A wire harness leaves a turning steel tube in a robot joint and passes at once through a hole in a fixed circuit board. Neither edge may chafe it.

Heights are from the board's underside, plus upward:
- Board: 1.6 mm thick, with a 16 mm hole.
- Below it, a fixed aluminium boss has a recess of 27.6 mm diameter. The recess's floor is at -2 mm, its rim at -1 mm, and a 25 mm hole goes through the floor.
- The tube ends at -3.5 mm; its bore is 18.1 mm.
- Harness: four cores, 7.5 mm wide side by side, which twist by 175° each way. Cable lugs 6.6 mm wide are threaded through.
- No screws or adhesive; it must lift out once the board is off.
- It must insulate, and slide well against the cores.
- 1,800 a year.

Acetal insulates, is slippery against cable jackets and turns cleanly from bar, so this small round part needs no mould.

The board itself keeps it in place. A 27 mm collar, 1.6 mm thick, lies in the boss's recess and spans the 25 mm hole in its floor. The board closes over it with 0.4 mm of play, so the collar is captive but never bends the board.

A 15.6 mm neck rises through the 16 mm hole and ends 0.4 mm above the board, which covers the hole's edge from top to bottom. The 13 mm bore is narrower than the tube's 18.1 mm, so it holds the harness away from the turning edge. It still passes the lugs easily. A 0.7 mm chamfer at the bore's upper end eases the bend where the wires turn onto the board.

The bore's lower end, at -2 mm, is where the twisting cores rub when the bush holds them off the tube. A sharp corner there would chafe them itself, so it is rounded to a 1 mm radius. That widens the bore's mouth to 15 mm, still 3.1 mm narrower than the tube's bore.

CAD program (CadQuery, mm):

```python
"""Large tail bush. The board's underside is at Z = 63."""

import cadquery as cq

BOARD = 1.6
TAIL_COLLAR = 2  # room for it under the drive board

rear_shoulder, rear_plate = 23, 5
tail_bearing = (20, 27, 4)
standoff, board_hole = 35, 16
plate_top = rear_shoulder + rear_plate
board_z = plate_top + standoff


def tail_bush():
    """Keeps the harness off the tube's end and the board's edge; its collar is shut in between carrier and board"""
    bore, neck, collar = board_hole - 3, board_hole - 0.4, tail_bearing[1]
    foot, shoulder, top = board_z - TAIL_COLLAR, board_z - 0.4, board_z + BOARD + 0.4
    inner, outer = cq.selectors.RadiusNthSelector(0), cq.selectors.RadiusNthSelector(-1)
    return (
        cq.Workplane("XY", origin=(0, 0, foot))
        .circle(collar / 2).extrude(shoulder - foot)
        .faces(">Z").workplane().circle(neck / 2).extrude(top - shoulder)
        .faces(">Z").workplane().hole(bore)
        .faces(">Z").edges(outer).chamfer(0.3)
        .faces(">Z").edges(inner).chamfer(0.7)
        .faces("<Z").edges(inner).fillet(1)  # the bore's lower edge, on which the twisting cores rub
    )


result = tail_bush()
```
